Two data ports in the top of a drone need a closure that keeps light rain out, opens by hand and cannot get lost.

Measure from the centre of the recess floor. The recess is 1 mm deep and tapers in plan: about 50 mm long on one edge (y = −8), 38 mm on the other (y = +8). The port opening, 14 × 8 mm with 2 mm corners, is in the middle. A 3 mm hole for a tether lies at x = −17, y = −1. The wall under the recess is 1.8 mm thick. There is free room above, and at least 5 mm below the floor at the tether.

Expect sun, dust and daily opening. 40,000 a year.

Sealing, hinging and tethering can all come from one soft piece, so I press it in silicone, which also stands sun.

The plate fills the recess and stands 0.3 mm proud. Under it a plug of 14.5 × 8.5 mm enters the 14 × 8 mm port. That squeeze of 0.25 mm a side both seals and holds. The plug is 2.5 mm long, so it passes right through the 1.8 mm wall.

At x = −17 a stud of 3.1 mm fills the tether hole. Its barb widens to 4.2 mm just below the wall and tapers to 2 mm at the tip, so it pushes in easily and resists pulling out. With the plug lifted, the plate bends beside the stud and stays attached.

At the other end a rib 8 mm long and 2 mm thick gives a finger something to pull, far from the stud.

The part in FreeCAD (millimetres):

```python
"""Port flap."""

import math

import FreeCAD as App
import Part
from FreeCAD import Vector

DRAFT = math.tan(math.radians(1))
WALL = 1.8  # covers
FLAP_DEPTH = 1
PORT = (14, 8)
FLAP = [(25, -8, 2), (19, 8, 4), (-19, 8, 4), (-25, -8, 2)]
FLAP_GRIP = 0.5  # a flap's plug over its port
FLAP_STUD, FLAP_STUD_D = (-17, -1), 3  # ties the open flap to the cover


def oblong(length, width, radius, x=0, y=0):
    return [(x + u * length / 2, y + v * width / 2, radius) for u, v in ((1, 1), (-1, 1), (-1, -1), (1, -1))]


def neighbours(corners):
    """Each corner with its radius, and the directions of the sides that come and go."""
    points = [Vector(x, y, 0) for x, y, r in corners]
    for k, p in enumerate(points):
        a = p - points[k - 1]
        b = points[(k + 1) % len(points)] - p
        yield p, corners[k][2], a.normalize(), b.normalize()


def inset(corners, by):
    """An anticlockwise convex outline moved inward."""
    moved = []
    for p, r, a, b in neighbours(corners):
        q = p + Vector(-a.y - b.y, a.x + b.x, 0) * (by / (1 + a.dot(b)))
        moved.append((q.x, q.y, r - by))
    return moved


def outline(corners, z):
    """The wire of a polygon whose corners each have their own radius."""
    arcs = []
    for p, r, a, b in neighbours(corners):
        p = p + Vector(0, 0, z)
        half = a.getAngle(b) / 2
        inward = (b - a).normalize()
        arcs.append((p - a * (r * math.tan(half)), p + inward * (r * (1 / math.cos(half) - 1)), p + b * (r * math.tan(half))))
    edges = []
    for arc, following in zip(arcs, arcs[1:] + arcs[:1]):
        edges.append(Part.Arc(*arc).toShape())
        edges.append(Part.LineSegment(arc[-1], following[0]).toShape())
    return Part.Wire(edges)


def drafted(corners, start, end):
    """An outline extruded from start to end, narrowing by the draft."""
    top = inset(corners, DRAFT * abs(end - start))
    return Part.makeLoft([outline(corners, start), outline(top, end)], True, True)


flap = drafted(FLAP, 0, FLAP_DEPTH + 0.3)
plug = Part.Face(outline(inset(oblong(*PORT, 2), -FLAP_GRIP / 2), 0)).extrude(Vector(0, 0, -2.5))
tab = drafted(oblong(2, 8, 0.6, -FLAP_STUD[0], FLAP_STUD[1]), FLAP_DEPTH, FLAP_DEPTH + 2.5)  # finger tab

# stud: neck, head and tapered tip
neck = Part.makeCylinder((FLAP_STUD_D + 0.1) / 2, WALL, Vector(*FLAP_STUD, -WALL))
head = Part.makeCylinder((FLAP_STUD_D + 1.2) / 2, 0.6, Vector(*FLAP_STUD, -WALL - 0.6))
tip = Part.makeCone((FLAP_STUD_D - 1) / 2, (FLAP_STUD_D + 1.2) / 2, 2.4, Vector(*FLAP_STUD, -WALL - 3))

result = flap.multiFuse([plug, tab, neck, head, tip]).removeSplitter()
Part.show(result)
```
